- A ball bearing, 55 × 90 × 18 mm, carries a hollow drive shaft in the aluminium forearm of a robot. This part keeps its outer ring from creeping or walking out when the warm seat loses its grip, near 50 °C.
- Datum: the shaft axis and the housing's face. The outer ring stands 0.04 mm proud of that face; its end face reaches from 79.5 to 90 mm diameter.
- The housing's face is 126 mm across, with four M6 tapped holes, 13 mm deep, on a 106 mm circle at 45° to the vertical.
- A hub of 70 mm diameter turns through the middle. An 86 mm pulley flange turns with it, 25 mm out from the face.
- Axial load: about 110 N, the shafts' weight when the forearm points up or down.
- Dry, closed space. 150 a year.

The load is small; what matters is an even pinch on the outer ring alone. A flat ring would do that only for a bearing of the full 18 mm width, which stands 0.04 mm proud. One of normal tolerance may be up to 0.15 mm narrower; its ring then lies up to 0.11 mm below the face, and a flat plate would rest on the housing and pinch nothing.

So the plate presses with a land, 82 mm inside and 89 mm outside. Beyond the land its face is turned back by 0.2 mm, which leaves 5.8 mm of thickness. Laid on the bearing, it then stands 0.09 to 0.24 mm off the housing, and no bearing needs measuring or a shim. The land can dip into the 90 mm seat even when the plate sits 0.3 mm off centre, which is the play of its holes.

The screws are tightened to only 2 N m, with thread lock. That gives about 1.7 kN each, or 6.7 kN on the ring, and bends the plate's edge some 0.13 mm toward the housing, at about 100 N/mm². With the narrowest bearings the edge comes to rest there, but not before the ring is pinched by over 4 kN.

The bore is 82 mm. It covers the outer 4 mm of the ring's face, stays off the bearing's seal, and leaves 6 mm round the turning hub. The outside is 124 mm, just within the housing's face, with 5.7 mm of metal beyond the 6.6 mm holes.

With only four screws the plate spans 75 mm from one to the next, so I make it 6 mm thick to press between them too. Plate and M6 heads together stand 12 mm high, 13 mm short of the pulley's flange.

It is laser cut from 304 plate, and the step round the land is turned. The land and the outer face stay as rolled, and stainless needs no coat that could flake beside a bearing.

The part in OpenSCAD (millimetres):

```openscad
// Bearing retainer. The shaft's axis is z; the housing's face is at z = -102, and the plate stands out from it toward -z.

$fn = 180;

eps = 0.01;

clear_m6 = 6.6;
plate_t = 6;
bulkhead_z = -102;
retainer_d = 124;
retainer_bore = 82;
retainer_screws_r = 53;
land_d = 89;
land_height = 0.2;  // presses on the outer ring, even one that lies 0.11 below the housing's face

module plate() {
    difference() {
        translate([0, 0, bulkhead_z - plate_t])
            union() {
                cylinder(d = retainer_d, h = plate_t - land_height);
                // turned back round the land, clear of the housing
                cylinder(d = land_d, h = plate_t);
            }

        translate([0, 0, bulkhead_z - plate_t - eps]) {
            cylinder(d = retainer_bore, h = plate_t + 2 * eps);
            for (a = [45 : 90 : 315])
                rotate([0, 0, a])
                    translate([retainer_screws_r, 0, 0])
                        cylinder(d = clear_m6, h = plate_t + 2 * eps);
        }
    }
}

plate();
```
